Under the plastic footplate of a patient lifter, a load-bearing panel carries a standing user's feet, 981 N in all. The datum is the centre of a 40 mm wide cross beam; x is sideways, y forward. Three 20 mm wide joists cross below at y = 110, 200 and 290. Castor bosses of 16 mm come up at (±233, 0), where they are welded from above, and at (±118, 364). An actuator bracket rises from the beam through the panel, 39 mm wide and 32 mm long. The footplate shell has its corners at x = ±127, ±274, ±248, ±199, ±172, ±96 and ±41, with y = −64, −28, 32, 49, 378, 385 and 330, and radii of 140, 39, 35, 21, 52, 52 and 75 mm in the same order. Its wall is 3 mm, with a 4 mm radius inside its top edge. Low mass matters, and 1,000 a year are needed.

The beam and joists leave at most 80 mm between their faces, so a flat 2.5 mm sheet can carry the feet without ribs or folds. It is laser-cut from S355: every opening comes from one cut, with no tool to pay for.

The outline follows the shell's, 7.5 mm inside it. Wall and inner radius take up 3 + 4 = 7 mm, so the shell sits down flat.

A window of 46 × 42 mm clears the actuator bracket by 3.5 mm at its sides and 5 mm at its ends. Round each castor boss the opening has a radius of 11.5 mm, which leaves a 3.5 mm gap, room for the middle pair's weld; the front two run out through the edge.

Three rows of five 32 mm holes lie between the supports. They save 15 × 804 mm² × 2.5 mm of steel, about 0.24 kg.

The model, in CadQuery:

```python
"""Deck. The cross beam's centre lies at y = 250 here, and the deck's underside at z = 0."""

import math
import cadquery as cq

SIDES = (1, -1)
FOOT_EYE_AT = (250, 96)
POST_X = 118
DECK_T = 2.5
DECK_INSET = 7.5
FOOTPLATE_PLAN = [(127, 186, 140), (274, 222, 39), (248, 282, 35), (199, 299, 21), (172, 628, 52), (96, 635, 52), (41, 580, 75)]
DECK_HOLES = (32, 44, 5)  # a row behind each joist lightens the deck: diameter, pitch, number
DECK_WINDOW = (46, 42)
FRONT_CASTOR, MID_CASTOR_X = (POST_X, 614), 233  # the front pair stands as far out as the footplate covers it
JOIST_Y = (360, 450, 540)
CASTOR_BOSS_D = 16


def sin(degrees):
    return math.sin(math.radians(degrees))


def cos(degrees):
    return math.cos(math.radians(degrees))


def tan(degrees):
    return math.tan(math.radians(degrees))


def step(point, length, degrees):
    return (point[0] + length * cos(degrees), point[1] + length * sin(degrees))


def heading(start, end):
    return math.degrees(math.atan2(end[1] - start[1], end[0] - start[0]))


def symmetric(half):
    return [*half, *[(-x, *rest) for x, *rest in reversed(half)]]


def outline(points):
    """A closed wire of lines and arcs through corners (x, y, radius)."""
    arcs = []
    for before, (x, y, radius), after in zip([points[-1], *points], points, [*points[1:], points[0]]):
        way, on = heading(before, (x, y)), heading((x, y), after)
        turn = (on - way + 180) % 360 - 180
        reach = radius * tan(abs(turn) / 2)
        arcs.append((step((x, y), -reach, way), step((x, y), reach, on)))
    wire = cq.Workplane("XY").moveTo(*arcs[-1][1])
    for start, end in arcs:
        wire = wire.lineTo(*start).tangentArcPoint(end, relative=False)
    return wire.close()


def inset(points, by):
    """The corners of an anticlockwise outline, moved inward."""
    moved = []
    for before, (x, y, *radius), after in zip([points[-1], *points], points, [*points[1:], points[0]]):
        way = heading(before, (x, y))
        turn = (heading((x, y), after) - way + 180) % 360 - 180
        moved.append((*step((x, y), by / cos(turn / 2), way + turn / 2 + 90), *[r - math.copysign(1, turn) * by for r in radius]))
    return moved


SMALL_CASTORS = [(s * x, y) for x, y in ((MID_CASTOR_X, FOOT_EYE_AT[0]), FRONT_CASTOR) for s in SIDES]


def deck():
    room = CASTOR_BOSS_D / 2 + DECK_T + 1
    diameter, pitch, number = DECK_HOLES
    holes = [
        ((i - (number - 1) / 2) * pitch, y - (JOIST_Y[1] - JOIST_Y[0]) / 2)
        for y in JOIST_Y
        for i in range(number)
    ]
    window = (
        cq.Workplane("XY", origin=(0, FOOT_EYE_AT[0], 0))
        .box(*DECK_WINDOW, 4 * DECK_T)
        .edges("|Z")
        .fillet(6)
    )
    return (
        outline(inset(symmetric(FOOTPLATE_PLAN), DECK_INSET))
        .extrude(DECK_T)
        .cut(window)
        .pushPoints(holes)
        .circle(diameter / 2)
        .cutThruAll()
        # room for the castor bosses: the middle pair is welded from above, the front pair from below
        .pushPoints(SMALL_CASTORS)
        .circle(room)
        .cutThruAll()
        # at the front it runs out through the edge
        .pushPoints([(x, y + room) for x, y in SMALL_CASTORS[2:]])
        .rect(2 * room, 2 * room)
        .cutThruAll()
    )


result = deck()
```
